This is the lower shell of a desk keyboard, 500 a year. It closes the case and sets a 3 degree typing slope. Datum: middle of the key field; z = 0 is 5 mm above the joint with the upper shell.

The upper shell is 417 x 195.5 mm, from y = -120.25 to 75.25, and 13 mm high at the joint's edge. Its recess is 391 x 134 mm, corners R6. It has M3 threads, 7 mm deep, at x = ±66, ±198, y = -115.75 and 70.75; use M3 x 10 screws.

Switch pins reach z = -8.3 over 381 x 114.3 mm, with 3 mm of foam beneath. The circuit board's tongue, 28 mm wide, lies from z = -5 to -6.6, runs to y = 72.25 and carries a USB socket on its underside, on x = 0; the plug body is 12.35 x 6.5 mm, and the upper shell has a notch for it, 13.5 mm wide and 1.5 mm high from the joint. A reset button at (38, 46) needs a pin's access. Four 20 x 3 mm adhesive feet go below. Palms add 100 N. Front edge at most 25 mm above the desk; mass at most 1.75 kg.

The slope makes this a wedge, 7 mm thick in front and 17 mm behind. With the upper shell and 2 mm of foot, the front edge stands 22 mm high. It is milled from aluminium 6061 and anodised, which spares a large mould at 500 a year.

The well's floor at z = -12 takes the foam and leaves 0.7 mm below the pins. The metal under it is 3.2 mm thick at the front, its thinnest. A second pocket, 385 x 36 mm under the palms, takes off 0.15 kg and brings the piece to about 1.66 kg.

A 0.8 mm lip enters the upper shell's recess with 0.1 mm of play a side. All screw heads seat at z = -9, so one screw length serves front and rear. The plug's notch, 13.5 mm wide, is open at the joint and can be milled from above. Recesses 1 mm deep keep the feet from creeping sideways.

The part in CadQuery (millimetres):

```python
"""Bottom case."""

from math import radians, tan
import cadquery as cq

WINDOW_L, WINDOW_W = 383, 116.5
BORDER, WRIST_REST, CORNER_R, EDGE_BREAK = 17, 62, 0.5, 0.3
CASE_L = WINDOW_L + 2 * BORDER
FRONT, REAR = -WINDOW_W / 2 - WRIST_REST, WINDOW_W / 2 + BORDER
CASE_W, CASE_Y = REAR - FRONT, (REAR + FRONT) / 2
SLOPE, FRONT_H = 3, 20  # typing angle and height of the front face
TOP_Z, BOARD_TOP_Z, FLOOR_Z = 8, -5, -12
SEAM_Z = BOARD_TOP_Z  # the board's tongue is screwed flat to the top case's seam face
TOE_Z = TOP_Z - FRONT_H
HEEL_Z = TOE_Z - CASE_W * tan(radians(SLOPE))
POCKET_R = 6
REBATE_L, REBATE_W = 391, 134  # takes the plate and the bottom case's lip
LIP_H, LIP_PLAY = 0.8, 0.2
WELL_L, WELL_W = 385, 118  # room for the board
HOLLOW_W = 36
HOLLOW_Y = -90
HOLLOW_FLOOR_Z = -9
BAY_L, BAY_WALL = 34, 2  # room for the board's tongue
PORT_L = 13.5
RESET_AT, RESET_D = (38, 46), 3  # pin hole under the reset button
FOOT_SEAT_D = 20.5
FOOT_SINK = 1
FOOT_INSET = (30, 14)
CLEARANCE_D, COUNTERBORE_D, HEAD_SEAT_Z = 3.4, 6, -9
CASE_SCREW_PITCH, CASE_SCREW_INSET, CASE_SCREWS_A_SIDE = 132, 4.5, 4


def two_rows(count, pitch, front, rear):
    return [((i - (count - 1) / 2) * pitch, y) for y in (front, rear) for i in range(count)]


CASE_SCREWS = two_rows(CASE_SCREWS_A_SIDE, CASE_SCREW_PITCH, FRONT + CASE_SCREW_INSET, REAR - CASE_SCREW_INSET)
UNDERSIDE = cq.Plane(cq.Location((0, CASE_Y, (TOE_Z + HEEL_Z) / 2), (1, 0, 0), -SLOPE))
FEET = two_rows(2, CASE_L - 2 * FOOT_INSET[0], FOOT_INSET[1] - CASE_W / 2, CASE_W / 2 - FOOT_INSET[1])


def level(z, y=0):
    return cq.Workplane("XY", origin=(0, y, z))


def rounded(length, width):
    return cq.Sketch().rect(length, width).vertices().fillet(POCKET_R)


# Wedge-shaped body
case = (
    cq.Workplane("YZ")
    .polyline([(FRONT, SEAM_Z), (FRONT, TOE_Z), (REAR, HEEL_Z), (REAR, SEAM_Z)])
    .close()
    .extrude(CASE_L / 2, both=True)
    .edges("|Z")
    .fillet(CORNER_R)
    .faces("<Z or >Z")
    .edges()
    .chamfer(EDGE_BREAK)
)

# Lip
lip = level(SEAM_Z).placeSketch(rounded(REBATE_L - LIP_PLAY, REBATE_W - LIP_PLAY)).extrude(LIP_H)
case = case.union(lip)

# Board well, tongue bay, port and wrist rest hollow
well = level(FLOOR_Z).placeSketch(rounded(WELL_L, WELL_W)).extrude(-FLOOR_Z)
bay_w = REAR - BAY_WALL
bay = level(FLOOR_Z, bay_w / 2).placeSketch(rounded(BAY_L, bay_w)).extrude(-FLOOR_Z)
port = level(FLOOR_Z, CASE_W / 2).rect(PORT_L, CASE_W).extrude(-FLOOR_Z)
hollow = level(HOLLOW_FLOOR_Z, HOLLOW_Y).placeSketch(rounded(WELL_L, HOLLOW_W)).extrude(-FLOOR_Z)
case = case.cut(well).cut(bay).cut(port).cut(hollow)

# Case screws, with their heads sunk from below
case = case.cut(level(HEEL_Z).pushPoints(CASE_SCREWS).circle(CLEARANCE_D / 2).extrude(-HEEL_Z))
case = case.cut(level(HEAD_SEAT_Z).pushPoints(CASE_SCREWS).circle(COUNTERBORE_D / 2).extrude(HEEL_Z))

# Reset hole
case = case.cut(level(HEEL_Z).pushPoints([RESET_AT]).circle(RESET_D / 2).extrude(-HEEL_Z))

# Foot seats, square to the sloping underside
case = case.cut(
    cq.Workplane(UNDERSIDE).pushPoints(FEET).circle(FOOT_SEAT_D / 2).extrude(FOOT_SINK, both=True)
)

result = case
```
